Where a bundle of leads leaves the printed cover of a circuit board, the gap has to be filled against dust and splashes.

- The cover's wall is 2 mm thick and has a notch 91 mm wide and 53 mm high, open at the floor. It is lowered over this part, which is already fixed to the floor.
- Up to seven leads, 2.5 to 4 mm thick, cross the wall about 46 mm above the floor. In one place, pairs of 1.8 mm wires take the place of three of them.
- The leads have plugs on their ends and can't be threaded through closed holes.
- The board's edge is 7 mm inside the wall.
- There is no load but the pull of the leads' own weight.
- The robot works outdoors and shakes. 40 pieces a year.

The filler has to give way to the leads and to the notch, so it is closed-cell foam, which doesn't soak up water. At 92 x 54 mm it is 1 mm larger than the notch each way and is squeezed as the cover comes down. It is 8 mm thick, so it stands firmly on its glued edge, reaches 3 mm past the wall on both faces and still clears the board.

Seven 2 mm holes sit 46 mm up at 12 mm pitch, which leaves 10 mm of foam between them. They grip even a 2.5 mm lead, which would lie loose in a 4 mm hole. The paired wires lie side by side, 3.6 mm across, so the foam presses on them too. A slit runs from each hole to the top edge, so a lead with its plug on is pressed down from above. The slits are knife cuts that take out no foam. Even at the 0.1 mm drawn, all seven add up to 0.7 mm, which the 1 mm squeeze shuts; slits 0.6 mm wide would add up to 4.2 mm, and each would stay over 0.4 mm open to dust and splashes. How well slits and holes keep out dust, above all around the paired wires, is to be tested.

Edge, slits and holes are cut in one run from sheet, without a die.

CAD program (build123d, mm):

```python
"""Lead comb. Lies flat, y up from the floor. Each lead is pressed down a slit into its hole; the notch in the cover's wall squeezes the slits shut."""

from build123d import *

COMB_L = 92
COMB_H = 54
COMB_T = 8
COMB_HOLES, COMB_PITCH, COMB_HOLE_D, COMB_HOLE_Z, COMB_SLIT = 7, 12, 2, 46, 0.1   # each slit is a single knife cut, drawn 0.1 wide
COMB_X = [(k - COMB_HOLES // 2) * COMB_PITCH for k in range(COMB_HOLES)]

with BuildPart() as comb:
    with BuildSketch():
        Rectangle(COMB_L, COMB_H, align=(Align.CENTER, Align.MIN))
        with Locations(*[(x, COMB_HOLE_Z) for x in COMB_X]):
            Circle(COMB_HOLE_D / 2, mode=Mode.SUBTRACT)
            Rectangle(COMB_SLIT, COMB_H, align=(Align.CENTER, Align.MIN), mode=Mode.SUBTRACT)
    extrude(amount=COMB_T)

result = comb.part
```
